This gasket keeps compressed air out of the paint in a spray gun's head. It lies on the floor of a round recess, 13 mm across and 1.5 mm deep, in an aluminium body. A 7 mm paint chamber opens in the middle of that floor.

From above, a brass ring presses on it with about 3.9 kN. The ring's flat end face is 12.9 mm outside and 7.5 mm inside; behind it the bore narrows to 5 mm. The ring must still enter the recess by at least 0.5 mm, to stay centred. It can follow the gasket down by 1.2 mm as it settles.

Outside is air at up to 6 bar; inside is solvent or water-based paint, and thinner at cleaning. Users will take it out and refit it. Annual need: 50,000, one per gun.

Thinner rules out many rubbers, and the clamping force would squeeze a soft ring out into the paint. Acetal resists both, and the recess shuts it in. At this volume it is injection-moulded.

It is 12.9 mm outside and 7.5 mm inside, matching the brass ring, so nothing projects into the chamber. At 0.8 mm thick it leaves 0.7 mm of recess to centre the ring. The area is about 84 mm², so 3.9 kN gives 46 MPa.

The moulding gate leaves a stub. On a sealing face it would leak, and on a full round rim it would foul the recess, so I cut a flat 0.6 mm deep into the rim for it. The sealing band there is still 5.85 − 3.75 = 2.1 mm wide.

The model, in CadQuery:

```python
"""Head gasket. Shut in by its recess; the brass ring that squeezes it can follow it down by 1.2 mm."""

import cadquery as cq

PLAY = 0.1  # of sliding fits
GASKET_ROOM = 13
GASKET_T = 0.8
BAFFLE_SEAT = 7.5
GATE_FLAT = 0.6  # on the gasket's rim, so that the gate's stub stays clear of the recess
HUB_D = GASKET_ROOM - PLAY


def washer(outer, inner, thickness):
    return cq.Workplane("XY").circle(outer / 2).circle(inner / 2).extrude(thickness)


gate_side = (
    cq.Workplane("YZ")
    .workplane(offset=HUB_D / 2 - GATE_FLAT)
    .rect(2 * HUB_D, 4 * GASKET_T)
    .extrude(HUB_D)
)

result = washer(HUB_D, BAFFLE_SEAT, GASKET_T).cut(gate_side)
```
